This cap holds a 6.35 mm high-purity gas tube down in its support on a clean-room panel, and comes off from the front when the tube has to be lifted out. The support is a block 32 mm wide and 12 mm long along the tube, with a half-round groove; its front face lies 0.25 mm behind the tube's axis and has two M4 threads, 9.5 mm deep, 11 mm either side of that axis. Some 400 caps a year are needed, they are wiped clean with the rest of the panel, and a knock on the line's gauge may pull the tube away from the wall with up to 60 N.

The cap must grip a thin tube, open from the front and leave little to catch a cloth. It is a 304 block, sawn and milled, with the support's own 32 x 12 mm outline, so the two sides run flush.

Its rear face starts 0.25 mm in front of the tube's axis. With the support's 0.25 mm, that leaves a 0.5 mm gap, and the screws' pull goes into the tube.

Two M4 x 12 socket screws hold it. Their 4 mm high heads sink fully into 7.6 mm recesses, 4 mm deep, and 4.75 mm of metal stays under them. This sets the front face 9 mm from the tube's axis. The screws reach 12 - 4.75 - 0.5 = 6.75 mm into the support, within its 9.5 mm of thread.

Strength doesn't decide the thickness, as long as the screws are tightened to no more than 0.5 N m. Over the groove 5.8 mm remain, and 60 N between screws 22 mm apart gives 330 N mm on 68 mm³, or 5 MPa. The screws' own pull bends the cap far more, as the gap stays open. At 0.5 N m each pulls with some 625 N, 11 mm from the tube's axis, which gives 6900 N mm, or 101 MPa, about half of 304's yield of 205 MPa. The usual 2 N m for an M4 would give four times that and bend the cap for good.

The model, in build123d:

```python
"""Standoff cap small."""

from types import SimpleNamespace as Sizes
from build123d import *

CLEAR = {1.6: 1.8, 2: 2.2, 4: 4.5, 5: 5.5, 10: 11}  # clearance holes by screw size
STANDOFF = Sizes(w=32, t=12, screws=22, cap=9, gap=0.5, tapped=9.5, recess=7.6, recess_depth=4)
QUARTER_TUBE = Sizes(d=6.35, wall=0.9, bend=14)
UPWARD = (Align.CENTER, Align.CENTER, Align.MIN)


def discs(plane, d, *places):
    with BuildSketch(plane) as sketch:
        with Locations(*(places or [(0, 0)])):
            Circle(d / 2)
    return sketch.sketch


def across_flow(y):
    return Plane.ZX.offset(y)


STANDOFF_SCREWS = ((-STANDOFF.screws / 2, 0), (STANDOFF.screws / 2, 0))
tube = QUARTER_TUBE

with BuildPart() as part:
    with Locations((0, 0, STANDOFF.gap / 2)):
        Box(STANDOFF.w, STANDOFF.t, STANDOFF.cap - STANDOFF.gap / 2, align=UPWARD)
    extrude(discs(across_flow(0), tube.d), STANDOFF.t, both=True, mode=Mode.SUBTRACT)
    with Locations(*[(x, y, STANDOFF.cap) for x, y in STANDOFF_SCREWS]):
        CounterBoreHole(CLEAR[4] / 2, STANDOFF.recess / 2, STANDOFF.recess_depth)

result = part.part
```
